The card core of a film roll, 76 mm in bore, drops over this hub and has to turn with it, with no tool or catch to work, from a full 20 kg down to the bare 1 kg core. The hub turns on an upright 18 mm steel spindle and rests on a felt ring of 19 bore and 60 outside, which brakes it; a spring presses on its top with 150 N through a washer, 18 x 32. The core's lower end should come to rest 16 above the felt. Dry indoor use, 300 machines a year, one in each.

The roll's own weight can do the gripping if the hub is a slow taper. At 3° a side it wedges itself: the hub is 76 across at 20 up and 76.4 at 16, so the card's mouth gives over its last 4 mm.

The bare core is the hard case. Its 9.8 N wedges out to 9.8/sin 3° = 187 N at 38 radius, or 7.1 N m for each unit of friction. Friction on the taper may hold the core up at first, but once it slips round it loses that support, and sinks until it grips. The felt, with about 160 N at a mean radius of 21.5, gives 3.4, and the washer on top 1.9 more. At like friction the felt slips and the core holds.

Below the core the hub swells to 76.7, so a core bored larger than that would not wedge. It then narrows to 60 to match the felt. Above 60 up it tapers faster, to 55 at the top, which guides the core on.

PA6 runs dry on the steel spindle with a bore of 18.5, and is turned from bar, as 300 a year pay for no mould.

CAD program (CadQuery, mm):

```python
"""Roll hub. Its foot lies on the felt, and its belly just under the core"""

import math
import cadquery as cq

BASE_Z = 28
BASE_T = 6
BASE_TOP = BASE_Z + BASE_T
ROLL_Z = 56
CORE_BORE = 76
HUB_TAPER, CORE_SEAT = 3, 4  # the roll's weight wedges the core so far onto the hub's self-locking taper, which then turns with it
DRAG_D, DRAG_T = 60, 3  # the felt, its disc and the hub's foot


def tan(degrees):
    return math.tan(math.radians(degrees))


def turned(*profile):
    """A solid of revolution about z, from (diameter, z) corners."""
    return (
        cq.Workplane("XZ")
        .polyline([(d / 2, z) for d, z in profile])
        .close()
        .revolve(360, (0, 0), (0, 1))
    )


SPINDLE_Z = BASE_TOP + DRAG_T
HUB_Z = SPINDLE_Z + DRAG_T
HUB_H = 100
HUB_BELLY = (10, 13)


def hub_taper(z):
    """The taper's diameter at a height above the core's lower end."""
    return CORE_BORE + 2 * (CORE_SEAT - z) * tan(HUB_TAPER)


taper_top, core = 60, ROLL_Z - HUB_Z
belly = hub_taper(HUB_BELLY[1] - core)

result = turned((18.5, 0), (DRAG_D, 0), *[(belly, z) for z in HUB_BELLY], (hub_taper(taper_top - core), taper_top), (55, HUB_H), (18.5, HUB_H))
```
